Each castor of a wheeled patient frame needs a firm seat under a thin-walled steel rail.
- The rail is 40 mm wide with a 2 mm wall. Its underside has a 14 mm hole on the castor's axis.
- At the two rear castors, 3 mm corner plates lie against both sides of the rail, as far as 16 mm behind the castor's axis. They end 4 mm above the rail's underside.
- The castor has an M12 stem, 15 mm long above its seating face, and a hexagon 28 mm across corners under that face.
- The wheel touches the floor 30 mm from the stem's axis, in any direction, and brings up to 800 N.
- The castor must be replaceable without touching the rail.
- Hospital floors, wet wiping.
- 480 pieces a year.

800 N at 30 mm puts 24 N m on the stem, and a 2 mm tube wall can't hold an M12 thread against that. A thick plate welded under the rail can.

It is S235, laser cut to 52 × 60 mm from 12 mm plate, then tapped M12 right through. Twelve millimetres gives a thread engagement of one diameter. The 15 mm stem then stands 3 mm proud and ends inside the rail's 14 mm hole, 1 mm past the wall.

The plate is 12 mm wider than the rail. That leaves a 6 mm ledge on each side for a fillet weld, laid from above with the frame upright. The rear pads are welded before the corner plates go on, since these would cover half the ledge's width. Their bead stays under 4 mm high, to clear the plates. The hexagon seats fully on the flat underside.

The corners are rounded to 8 mm. The thread is masked when the welded base is powder coated, so a castor can be unscrewed and replaced.

The part in build123d (millimetres):

```python
"""Castor pad."""

from build123d import *

PAD_L = 60
PAD_W = 52
PAD_T = 12
PITCH = {3: 0.5, 4: 0.7, 5: 0.8, 6: 1, 8: 1.25, 10: 1.5, 12: 1.75, 16: 2}
CORE = {3: 2.5, 4: 3.3, 5: 4.2, 6: 5, 8: 6.8, 10: 8.5, 12: 10.2, 16: 14}


def spots(way, level, points):
    """Places on the face that looks along way ("+X" to "-Z") at that level; points give the other two coordinates."""
    k = "XYZ".index(way[1])
    normal = [float(way[0] + "1") * (i == k) for i in range(3)]
    return [Location(Plane((*p[:k], level, *p[k:]), x_dir=(0, 1, 0) if k == 0 else (1, 0, 0), z_dir=normal)) for p in points]


def turned(profile):
    """A solid of revolution about z from its (r, z) corners."""
    with BuildPart() as part:
        with BuildSketch(Plane.XZ):
            with BuildLine():
                Polyline(*profile, close=True)
            make_face()
        revolve(axis=Axis.Z)
    return part.part


def sink(places, profile):
    """Cuts a stepped hole, given by its (r, z) corners below the face, at each place."""
    tool = turned([(0, 0), *profile, *([(0, profile[-1][1])] if profile[-1][0] else [])])
    add([place * tool for place in places], mode=Mode.SUBTRACT)


def tap(places, m, depth, blind=True):
    """Tapped holes; a blind one is drilled three pitches deeper."""
    r, floor = CORE[m] / 2, -depth - 3 * PITCH[m]
    sink(places, [(m / 2, 0), (m / 2, -depth), *([(r, -depth), (r, floor), (0, floor - 0.6 * r)] if blind else [])])


with BuildPart() as pad:
    with BuildSketch():
        RectangleRounded(PAD_W, PAD_L, 8)
    extrude(amount=PAD_T)
    tap(spots("+Z", PAD_T, [(0, 0)]), 12, PAD_T, blind=False)

result = pad.part
```
